On the turning ring of a tape winder, a 25 mm harness lies in a trough open toward −X; the lower jaw exists, and this part closes the trough above and behind, 200 times a year. From the ring's axis on its front face, the lower jaw is curved to radius 15 mm, is 43 mm long and ends at y −2.5 at the back, where tape up to 25 mm wide must enter between the two, 11 to 40 mm forward. A 110 mm roll turns about (−3.5, 73), the ring has M2.5 threads at (21.2, 1.5), (0, 21.3) and (−22.5, 21.3), and the operator may lift the harness against the part with 40 N.

The roll comes down to y 18, and the trough needs a 15 mm radius to match the lower jaw. That leaves 3 mm, which I split into a 2.5 mm wall and 0.5 mm of air.

Wall and mounting flange are milled from one block of 6061-T6 and anodised, so there is no joint for tape to catch on. The wall is 43 mm long and its straight part reaches 35 mm toward the mouth. 

At the back the wall stops at y 0.5, which leaves a 3 mm slit for the tape. The 2.5 mm flange runs on past it, well behind the tape, to reach the low screw. Lifting the front end tips the part about the flange's upper edge, and this screw then holds about 40 × 43/23 = 75 N. The screws are countersunk.

The part in build123d (millimetres):

```python
"""Harness guide. The upper jaw of the trough."""

import math
from build123d import *

def polar(r, angle, about=(0, 0)):
    return about[0] + r * math.cos(math.radians(angle)), about[1] + r * math.sin(math.radians(angle))


CLEAR = {2.5: 2.9, 3: 3.4, 4: 4.5, 5: 5.5, 6: 6.6}
SUNK_HEAD = 2.24  # head diameter over thread diameter
SEAM_EDGE = 0.3
HEAD_EDGE = 0.5
GUIDE_W, GUIDE_WALL, GUIDE_L, GUIDE_JAW, GUIDE_TIP_R = 30, 2.5, 43, 35, 1
TAPE_SLIT = (-2.5, 0.5)  # the tape comes in at the back, between the lower jaw and the guide
GUIDE_FLANGE_R, GUIDE_FLANGE_T, GUIDE_FLANGE_END, GUIDE_SCREW_R, GUIDE_SCREW_ANGLE, GUIDE_SCREW_PITCH = 24.5, 2.5, TAPE_SLIT[0] + 0.3, 21.3, 4, 22.5
GUIDE_SCREWS = [polar(GUIDE_SCREW_R, GUIDE_SCREW_ANGLE), (0, GUIDE_SCREW_R), (-GUIDE_SCREW_PITCH, GUIDE_SCREW_R)]
DOWN = (Align.CENTER, Align.CENTER, Align.MAX)


def at_y(y):
    """The plane square to Y at this height; its normal points to -Y."""
    return Plane.XZ.offset(-y)


def level(points, z):
    return [Pos(*p, z) for p in points]


def blunted(shape, r):
    """The sketch with its sharp corners rounded."""
    edges = shape.face().outer_wire().order_edges()
    corners = [b @ 0 for a, b in zip(edges, [*edges[1:], edges[0]]) if (a % 1).get_angle(b % 0) > 5]
    with BuildSketch() as sketch:
        add(shape)
        fillet([sketch.vertices().sort_by_distance(p)[0] for p in corners], r)
    return sketch.sketch


def u_shape(r, length):
    """A half circle about the origin, with straight sides toward -X."""
    with BuildSketch() as sketch:
        with BuildLine():
            ThreePointArc((0, -r), (r, 0), (0, r))
            Polyline((0, r), (-length, r), (-length, -r), (0, -r))
        make_face()
    return sketch.sketch


def drill(places, d, depth):
    """Holes that run from each place down its -Z."""
    with Locations(*places):
        Cylinder(d / 2, depth, align=DOWN, mode=Mode.SUBTRACT)


def countersink(places, d, depth):
    """Clearance holes for ISO 10642 screws."""
    drill(places, CLEAR[d], depth)
    with Locations(*places):
        Cone(d / 2, SUNK_HEAD * d / 2, (SUNK_HEAD - 1) * d / 2, align=DOWN, mode=Mode.SUBTRACT)


def guide_wall():
    with BuildSketch() as wall:
        add(u_shape(GUIDE_W / 2 + GUIDE_WALL, GUIDE_JAW))
        add(u_shape(GUIDE_W / 2, GUIDE_JAW), mode=Mode.SUBTRACT)
        split(bisect_by=at_y(TAPE_SLIT[1]), keep=Keep.BOTTOM)
    return blunted(wall.sketch, GUIDE_TIP_R)


def guide_flange():
    with BuildSketch() as flange:
        add(u_shape(GUIDE_FLANGE_R, GUIDE_JAW))
        add(u_shape(GUIDE_W / 2, GUIDE_JAW), mode=Mode.SUBTRACT)
        split(bisect_by=at_y(GUIDE_FLANGE_END), keep=Keep.BOTTOM)
    return blunted(flange.sketch, GUIDE_TIP_R)


with BuildPart() as guide:
    extrude(guide_flange(), GUIDE_FLANGE_T)
    extrude(guide_wall(), GUIDE_L)
    chamfer(guide.edges().group_by(Axis.Z)[-1], HEAD_EDGE)
    chamfer(guide.edges().group_by(Axis.Z)[0], SEAM_EDGE)
    countersink(level(GUIDE_SCREWS, GUIDE_FLANGE_T), 2.5, GUIDE_FLANGE_T)

result = guide.part
```
